A drone's flat body is two thin plates, held apart at twelve places by this part.

- The plates are 2 mm thick and their inner faces lie 34 mm apart.
- Each plate has a 3.4 mm hole on the part's axis. An M3 x 8 screw comes through it from outside and reaches 6 mm past the inner face.
- The screws are tightened to 0.6 N m, which clamps with about 1,000 N.
- The nearest neighbour, a wall or a cable, is 7 mm from the axis.
- It works outdoors in damp air with traces of farm chemicals.
- 1,800 a year.

The plates fix the length at 34 mm; what remains is to make a stiff post that takes a screw at each end. I turn it from 8 mm 6061 bar, face both ends and tap them M3. A plain tube with one long bolt would save the tapping, but then neither plate could be screwed down before the other is on.

The thread is 8 mm deep, so the screw's 6 mm never reaches the bottom. About 15 mm of solid metal stays between the two holes. At 8 mm diameter the end bears on the plate over about 34 mm², so 1,000 N presses with 29 MPa, which is mild for aluminium. The radius of 4 mm also leaves 3 mm to the nearest neighbour. A 0.3 mm chamfer takes the burr off each end, and anodising keeps out the damp.

The model, in FreeCAD:

```python
"""Body spacer."""

import math
import FreeCAD as App
import Part
from FreeCAD import Vector

INSERT_D = 7.3
PITCH = {3: 0.5, 4: 0.7, 5: 0.8, 6: 1, INSERT_D: 1}  # ISO metric coarse
DRILL_POINT = 140
BODY_GAP = 34
SPACER_D = 8
SPACER_TAP = 8
Z = Vector(0, 0, 1)


def bore(d, depth):
    """A flat-bottomed hole below the origin."""
    return Part.makeCylinder(d / 2, depth, Vector(0, 0, -depth))


def drilled(d, depth):
    """A blind hole that ends in the drill's point."""
    point = d / 2 / math.tan(math.radians(DRILL_POINT / 2))
    tip = Part.makeCone(0, d / 2, point, Vector(0, 0, -depth - point))
    return bore(d, depth).fuse(tip)


def tap_drill_depth(d, depth):
    return depth + 2 * PITCH[d]


def tapped(d, depth):
    drill = drilled(d - PITCH[d], tap_drill_depth(d, depth))
    return drill.fuse(bore(d, depth)).removeSplitter()


length = BODY_GAP

spacer = Part.makeCylinder(SPACER_D / 2, length)
spacer = spacer.makeChamfer(0.3, [e for e in spacer.Edges if isinstance(e.Curve, Part.Circle)])

hole = tapped(3, SPACER_TAP)
spacer = spacer.cut(hole.mirror(Vector(0, 0, 0), Z))
spacer = spacer.cut(hole.translated(Vector(0, 0, length)))

result = spacer.removeSplitter()
Part.show(result)
```
